A vial rack of about 3.5 kg slides into an instrument from the front, by hand. Design the piece that guides its left side and lets us line the rack up once, at assembly.

Measure y outward from the rack's left side in its correct place, and x rearward from the case front. The piece hangs under a fixed shelf that covers x 28 to 198. The shelf has two crosswise slots, 4.5 mm wide and 12 long, centred at y 9.5 and x 36 and 177; M4 screws come down through them. The case wall is at y 22.8. The rack's side is smooth upright sheet, and should have about 0.2 mm of play here.

Solvent drips and condensate occur. Quantity: 1,000 a year.

Only one straight edge does the guiding, so a flat strip is enough: stainless 304, 2 mm thick, 170 × 16 mm, laser cut. It resists the drips without paint that the rack would scrape off.

The guiding edge sits at y 0.2. At the front it falls back 3 mm over 8 mm, so a rack that comes in slightly askew is led in and doesn't catch on a corner.

Two M4 nuts are pressed into 5.4 mm holes, 9.3 mm from the guiding edge. They must be self-clinching nuts of hardened stainless, made for stainless sheet: common ones are too soft to hold in 304. The screws can then be set from above with nobody holding a nut below. They stand 141 mm apart, which fixes the strip's angle well. The shelf's slots let it move 4 mm either way. Pushed fully outward, the 16 mm strip still clears the wall by 2.6 mm.

The part in FreeCAD (millimetres):

```python
"""Guide strip. Set in the shelf's slots, it lines the rack up.

The part's x counts from the case front. Its y counts outward from the guiding edge, which lies 0.2 from the rack's side, and its z up from the face against the shelf.
RACK_AT and STRIP_SCREWS have their y from the middle of the case.
"""

import FreeCAD as App
import Part
from FreeCAD import Vector

M3 = 3
M4 = 4
CLINCH_HOLE = {M3: 4.2, M4: 5.4}
FLOOR = 12
RACK_AT = (6, 31, FLOOR)
RACK_W = 130
GUIDE_X = (28, 198)
STRIP_SCREWS = [(x, 105.5) for x in (36, 177)]
STRIP_SIZE = (16, 2)

STRIP_Y = RACK_AT[1] + RACK_W / 2 + 0.2

(width, t), (x0, x1) = STRIP_SIZE, GUIDE_X
outline = [(x0, 3), (x0 + 8, 0), (x1, 0), (x1, width), (x0, width)]
wire = Part.makePolygon([Vector(x, y, -t) for x, y in outline + outline[:1]])
part = Part.Face(wire).extrude(Vector(0, 0, t))

for x, y in STRIP_SCREWS:
    part = part.cut(Part.makeCylinder(CLINCH_HOLE[M4] / 2, t + 2, Vector(x, y - STRIP_Y, -t - 1)))

result = part
Part.show(result)
```
